Front flange of a guided rod actuator: it fixes the unit to a machine and carries the rod's housing and two guide bushings. Positions are from the rod's axis, x across and y up.

- Machine: four M5 screws at (±63, ±18).
- Rod housing on the axis: a nose 32.06 mm across and 10 mm long, with a 34.97 mm shoulder behind it.
- Ball bushings at x = ±45: 19 mm across, with a 30 mm square flange 6 mm thick in front, its corners rounded to a 40 mm circle. Each has four M4 screws on a 29 mm circle, at 45 degrees.
- Body behind, 44 mm square: M4 threads at (±18, ±18) and a 3 mm dowel at (14.5, 14.5), standing 3 mm out. M3 square nuts, 5.5 mm wide, must still enter its upper and lower slots at x = ±12.
- In an overrun the moving tool plate comes within 5 mm of the front face.
- The rod housing's shoulder can push forward with 1.6 kN.
- 500 a year.

Three bores must lie parallel and at the right spacing, or the guides bind. I mill the flange from 6061-T6, bore all three in one set-up and anodise it.

It is 135 x 44 x 10 mm. The width takes the outer M5 threads, and the height is flush with the body. The 10 mm gives the rod housing's nose its full pressed length, and the shoulder behind takes the end blow on solid metal.

The bushings' flanges are 6 mm thick and the tool plate comes within 5 mm, so they would collide on a flat face. Pockets 3.5 mm deep leave them 2.5 mm proud, with 2.5 mm to spare. The 6.5 mm floor still holds the M4 threads.

Four edge notches, 5.8 mm wide and 5 mm deep, let a nut drop in and slide into the body's slots. The dowel's hole is 3.1 mm, because the rod housing already centres the flange and the dowel only sets its angle.

CAD program (CadQuery, mm):

```python
"""Guide flange."""

from math import cos, radians, sin, tan
import cadquery as cq

LEAD_IN = 0.5
CLEAR = {2: 2.4, 2.5: 2.9, 3: 3.4, 4: 4.5, 5: 5.5}
DRILL_POINT = 140
DOWEL_IN = 5
DOWEL_FREE = 3.1


def four(x, y):
    return [(x, y), (-x, y), (-x, -y), (x, -y)]


def polar(r, *angles):
    return [(r * cos(radians(a)), r * sin(radians(a))) for a in angles]


BODY_W = 44
SLOT_AT = 12
SLOT_W = 5.8
PORT_AT = 18
PORTS = four(PORT_AT, PORT_AT)
BODY_DOWEL = (14.5, 14.5)
FLANGE_W, FLANGE_T, PLATE_CORNER = 135, 10, 1
MOUNT_HOLES = four(63, 18)
GUIDE_AT = 45
GUIDES = [(GUIDE_AT, 0), (-GUIDE_AT, 0)]
POCKET_W, POCKET_R, POCKET_DEPTH = 32, 4.2, 3.5
NOTCH_W, NOTCH_DEPTH, NOTCH_R = SLOT_W, 5, 2.2  # a nut dropped in here slides into its T-slot
BUSHING_D = 19
BUSHING_HOLES = polar(29 / 2, 45, 135, 225, 315)
BUSHING_SCREWS = [(g + x, y) for g, _ in GUIDES for x, y in BUSHING_HOLES]
HOUSING_NOSE = 32


def point_of(d):
    return d / 2 / tan(radians(DRILL_POINT / 2))


def rounded(places, w, h, r, depth):
    """Upright blocks with rounded corners, standing on z = 0."""
    return (
        cq.Workplane("XY")
        .pushPoints(places)
        .rect(w, h)
        .extrude(depth)
        .edges("|Z")
        .fillet(r)
    )


def blind(d, depth):
    """A drilled hole with its point, down from the origin."""
    return (
        cq.Workplane("XZ")
        .polyline([(0, 0), (d / 2, 0), (d / 2, -depth), (0, -depth - point_of(d))])
        .close()
        .revolve(360, (0, 0, 0), (0, 1, 0))
    )


pocket_floor = cq.Workplane(cq.Plane((0, 0, POCKET_DEPTH), (1, 0, 0), (0, 0, -1)))

part = (
    cq.Workplane("XY")
    .rect(FLANGE_W, BODY_W)
    .extrude(FLANGE_T)
    .edges("|Z")
    .chamfer(PLATE_CORNER)
    .cut(rounded(four(SLOT_AT, BODY_W / 2), NOTCH_W, 2 * NOTCH_DEPTH, NOTCH_R, FLANGE_T))
    .cut(rounded(GUIDES, POCKET_W, POCKET_W, POCKET_R, POCKET_DEPTH))
)

# bores with a lead-in
part = (
    part.copyWorkplane(cq.Workplane("XY", origin=(0, 0, FLANGE_T)))
    .pushPoints([(0, 0)])
    .cskHole(HOUSING_NOSE, HOUSING_NOSE + 2 * LEAD_IN, 90)
    .copyWorkplane(pocket_floor)
    .pushPoints(GUIDES)
    .cskHole(BUSHING_D, BUSHING_D + 2 * LEAD_IN, 90)
)

part = (
    part.copyWorkplane(cq.Workplane("XY", origin=(0, 0, FLANGE_T)))
    .pushPoints(BUSHING_SCREWS)
    .hole(4)
    .pushPoints(MOUNT_HOLES)
    .hole(5)
    .pushPoints(PORTS)
    .hole(CLEAR[4])
    .cut(blind(DOWEL_FREE, DOWEL_IN).translate((*BODY_DOWEL, FLANGE_T)))
)

result = part
```
